This piece joins a toy robot's black right arm to its body. Datum: the shoulder's axis; x from the body's middle outward, f forward, u up.

- The body's two shells close round it, with a bore of 9.75 mm from x = 43.1 to 45.7. From 41.2 to 43.1 the bore is 11.5, for a 9 x 1.5 O-ring that brakes the arm.
- Inside, a 7.8 mm screw tower runs front to back at x = 34.5, u −8.5.
- The arm's outer half meets it on a plane that crosses the axis at x = 51.5 and splays outward by 4 degrees. It has holes 1.9 across and 2.3 deep at f 18.8, u −7.7 and f 40, u −3.9, and a claw that needs a thumb at f 42 to 49.
- The arm turns 223 degrees by hand. At both ends this half lands on the cover of the track pod beside the body, which stops it.
- Loads: 70 N sideways at f 52, and 20 N down on the claw.
- Yearly need: 200,000.

A 70 N pull at 52 mm is 3.6 N m, and all of it passes through the shoulder. So the peg is moulded in one with this half, in black ABS, and not glued on.

The peg fills the bore at 9.5 mm. A 3.2 mm core keeps it from sinking and costs little strength. The thinnest section is the O-ring's seat, 9 mm less the core, or 70 mm³. The whole 3,640 N mm would put 52 MPa on it, and ABS yields at about 45. But the head's edge, 7.2 mm ahead of the axis, shares the moment with the arm's collar, which bears on the body 5.6 mm behind it. The head then holds (3,640 + 70 × 5.6) / 12.8 = 315 N, which bends the seat by 315 × 7.2 = 2,270 N mm: 32 MPa, and 38 MPa with the tension of 315 N over 56 mm². That is near the short-time limit of ABS, so the seat's corner at the head is rounded by 0.75 mm and the root at the collar by 0.4 mm, and the pull must be tested.

The head as drawn is too weak for this pull. The 315 N bear on its edge, 2.7 mm beyond the seat, and bend it there by 850 N mm. Its section is 11.2 mm wide and 2.6 thick, or 12.6 mm³, which makes 67 MPa, past yield. So the head's back must rise as a cone, from 2.6 mm thick at the rim to 4 mm over the seat. That brings it to about 35 MPa where it is pulled and 45 where it is pressed, which ABS bears better, and it still clears the screw tower.

Inside the body a head of 14.4 mm, 2.6 thick, keeps the arm from coming out. It tapers inward and just clears the screw tower. Next to it a 9 mm seat takes the O-ring, which the bore squeezes by 0.25 mm.

The peg is set 4 degrees askew to give the splay. The arm itself is hollow with 1.8 mm walls, and has two 1.8 mm pins for the outer half and a solid thumb.

The part in CadQuery (millimetres):

```python
"""Right arm inner. The origin is where the shoulder's axis crosses the joint with the outer half, at the brief's x = 51.5.
+x points to the body, -y forward along the arm, z up. It is built as the left arm's half and mirrored at the end."""

import math
import cadquery as cq

SIDES = (1, -1)
FAR = 120  # past every piece
FINE_DRAFT = 0.6
CORD = 1.5
CORD_GROOVE = 1.9
ARM_X = 51.5
ARM_WALL = 1.8
ARM_SPLAY = 4
SHOULDER_OUT = 45.7
SHOULDER_IN = 41.2
ARM_COLLAR_D = 11.3
ARM_PEG_D, ARM_SEAT_D, ARM_HEAD_D, ARM_HEAD_T, ARM_CORE_D, PEG_FILLET = 9.5, 9, 14.4, 2.6, 3.2, 0.4
UPPER_ARM = [(-17.3, -13.4, -1.8, 4.5), (-11, -11.9, 2.2, 5.2), (-4, -10.8, 4.9, 5.4), (1, -8.4, 5.9, 5.1), (3.5, -6.2, 5.3, 4.4), (5.5, -3.2, 3.6, 2.9), (6.3, -1, 1.8, 1.3)]
FOREARM = [(-37, -7.7, -1.1, 3.1), (-35.5, -7.9, -1.1, 3.2), (-28.5, -10.8, -1.7, 4.1), (-20.3, -13.6, -2.1, 4.6)]
CUFF = [(-43.5, -7.6, -0.3, 3.6), (-41, -7.9, 0.1, 3.9), (-38, -8.2, 0, 3.9), (-35.7, -8.3, -0.4, 3.8)]
ELBOW_Y, ELBOW_Z, ELBOW_D = -18.8, -7.7, 8
THUMB = [(-42.5, -3.6), (-42.5, -0.6), (-44.8, 0.6), (-47.2, 3), (-48.4, 2.2), (-46.8, -1.6), (-44.6, -3.6)]
ARM_DOWELS, ARM_DOWEL_D = [(ELBOW_Y, ELBOW_Z), (-40, -3.9)], 1.8


def tan(degrees):
    return math.tan(math.radians(degrees))


def post(at, d, length):
    """A boss or bore along +x that is d across at its start and widens by its draft."""
    return cq.Workplane(obj=cq.Solid.makeCone(d / 2, d / 2 + length * tan(FINE_DRAFT), length, cq.Vector(*at), cq.Vector(1, 0, 0)))


def beyond(x):
    """Everything on the +x side of x."""
    return cq.Workplane("YZ", origin=(x, 0, 0)).rect(2 * FAR, 2 * FAR).extrude(FAR)


def half_section(y, low, high, base, crown, tilt, n=2.4):
    """Half a rounded outline: from low to high on the line x = base, bulging to crown. n: 2 an ellipse, 3 fuller. It leans in from base for draft."""
    middle, half, rise = (low + high) / 2, (high - low) / 2, crown - base
    lean = min(0.05 * abs(rise), 0.5 * half)
    fine = []
    for k in range(401):
        t = k * math.pi / 400
        r = math.sin(t) ** (2 / n) if 0 < k < 400 else 0
        side = math.copysign(abs(math.cos(t)) ** (2 / n), math.cos(t))
        fine.append(cq.Vector(base + rise * r, y + tilt * abs(rise) * r, middle + (half - lean * r) * side))
    run = [0]
    for a, b in zip(fine, fine[1:]):
        run.append(run[-1] + (b - a).Length)
    points, i = [fine[0]], 0
    for k in range(1, 12):
        s = run[-1] * k / 12
        while run[i + 1] <= s:
            i += 1
        points.append(fine[i] + (fine[i + 1] - fine[i]) * ((s - run[i]) / (run[i + 1] - run[i])))
    points.append(fine[-1])
    ways = [cq.Vector(way * rise, way * tilt * abs(rise), -lean).normalized() * (run[-1] / 12) for way in SIDES]
    curve = cq.Edge.makeSpline(points, tangents=ways, parameters=list(range(13)), scale=False)
    return cq.Wire.assembleEdges([curve, cq.Edge.makeLine(fine[-1], fine[0])])


def even(rows, count):
    """Rows at even steps, on curves that pass through the given ones and never overshoot them."""
    steps = [math.hypot(b[0] - a[0], max(abs(v - u) for u, v in zip(a[1:], b[1:]))) for a, b in zip(rows, rows[1:])]
    rates = [[(v - u) / h for u, v in zip(a, b)] for a, b, h in zip(rows, rows[1:], steps)]
    slopes = [rates[0], *([2 * p * q / (p + q) if p * q > 0 else 0 for p, q in zip(a, b)] for a, b in zip(rates, rates[1:])), rates[-1]]
    out = []
    for i in range(count):
        s, k = i * sum(steps) / (count - 1), 0
        while k < len(steps) - 1 and s > steps[k]:
            s, k = s - steps[k], k + 1
        t, h = s / steps[k], steps[k]
        out.append([(1 + 2 * t) * (1 - t) ** 2 * a + t * (1 - t) ** 2 * h * p + t * t * (3 - 2 * t) * b + t * t * (t - 1) * h * q
                    for a, b, p, q in zip(rows[k], rows[k + 1], slopes[k], slopes[k + 1])])
    return out


def limb(rows, wall=0, count=14, draft=2):
    """A smooth half shell's body through rows (y, low, high, half), or with wall the room in it. It runs on a little beyond the joint."""
    inner = []
    for k, (y, low, high, half) in enumerate(rows):
        a, b = rows[max(k - 1, 0)], rows[min(k + 1, len(rows) - 1)]
        low_wall, high_wall, crown_wall = (wall * math.hypot(1, (b[i] - a[i]) / (b[0] - a[0])) for i in (1, 2, 3))
        inner.append((y, low + low_wall, high - high_wall, 0.2 + wall / 4, crown_wall - half))
    tilts = [tan(draft) * (max(0, 1 - 4 * k / count) - max(0, 1 - 4 * (count - 1 - k) / count)) for k in range(count)]
    return cq.Workplane(obj=cq.Solid.makeLoft([half_section(*row, tilt) for row, tilt in zip(even(inner, count), tilts)]))


def arm_room(rows, y, length):
    """The hollow of upper arm or forearm."""
    block = (
        cq.Workplane("YZ", origin=(-6, y, 0))
        .rect(length, FAR)
        .workplane(offset=8)
        .rect(length + 16 * tan(2), FAR + 16 * tan(2))
        .loft(ruled=True)
    )
    return limb(rows, ARM_WALL).intersect(block)


def arm_half(collar):
    half = limb(UPPER_ARM).union(limb(FOREARM)).union(limb(CUFF)).union(collar)
    half = half.union(cq.Workplane("XZ", origin=(0, ELBOW_Y + 2, ELBOW_Z)).circle(ELBOW_D / 2).extrude(4))
    for k in SIDES:
        ring = cq.Solid.makeTorus(ELBOW_D / 2 - 0.1, 0.5, cq.Vector(0, ELBOW_Y + k * 0.65, ELBOW_Z), cq.Vector(0, 1, 0))
        half = half.union(cq.Workplane(obj=ring))
    return (
        half.cut(arm_room(UPPER_ARM[:6], -7, 17.4))
        .cut(arm_room(FOREARM[1:], -27.8, 11.6))
        .cut(beyond(0))
    )


PEG_NECK = (SHOULDER_IN - 0.1 - ARM_X, SHOULDER_OUT + 0.1 - ARM_X)  # the peg's journal, from its head to the arm's collar
ARM_CORE_AT = (PEG_NECK[0], 0.5, 0)


def on_peg(body):
    return body.rotate((0, 0, 0), (0, 0, 1), -ARM_SPLAY)


def arm_peg():
    """Journal, ring seat and head, with round corners."""
    head, collar = PEG_NECK
    step, r, seat = head + CORD_GROOVE, ARM_PEG_D / 2, ARM_SEAT_D / 2
    points = [(head - ARM_HEAD_T, 0), (collar + 1, 0), (collar + 1, r + 0.5), (collar, r + 0.5), (collar, r), (step, r), (step - 0.4, seat), (head, seat),
              (head - 0.03, ARM_HEAD_D / 2), (head - ARM_HEAD_T, ARM_HEAD_D / 2 - ARM_HEAD_T * tan(ARM_SPLAY + 1))]
    outline = (
        cq.Sketch()
        .polygon([*points, points[0]])
        .vertices(cq.selectors.NearestToPointSelector((collar, r, 0)))
        .fillet(PEG_FILLET)
        .reset()
        .vertices(cq.selectors.NearestToPointSelector((head, seat, 0)))
        .fillet(CORD / 2)
        .reset()
    )
    return on_peg(cq.Workplane("XY").placeSketch(outline).revolve(360, (0, 0, 0), (1, 0, 0)))


def make_left_arm_inner():
    collar = post((PEG_NECK[1] - 1, ARM_CORE_AT[1], 0), ARM_COLLAR_D, 6).intersect(on_peg(beyond(PEG_NECK[1])))
    thumb = cq.Workplane("YZ").polyline(THUMB).close().extrude(-2.8, taper=2)
    dowels = cq.Workplane("YZ", origin=(2, 0, 0)).pushPoints(ARM_DOWELS).circle(ARM_DOWEL_D / 2).extrude(-2.5)
    return (
        arm_half(collar)
        .union(thumb)
        .union(arm_peg())
        .cut(post(ARM_CORE_AT, ARM_CORE_D, 12))
        .union(dowels)
    )


result = make_left_arm_inner().mirror("YZ")
```
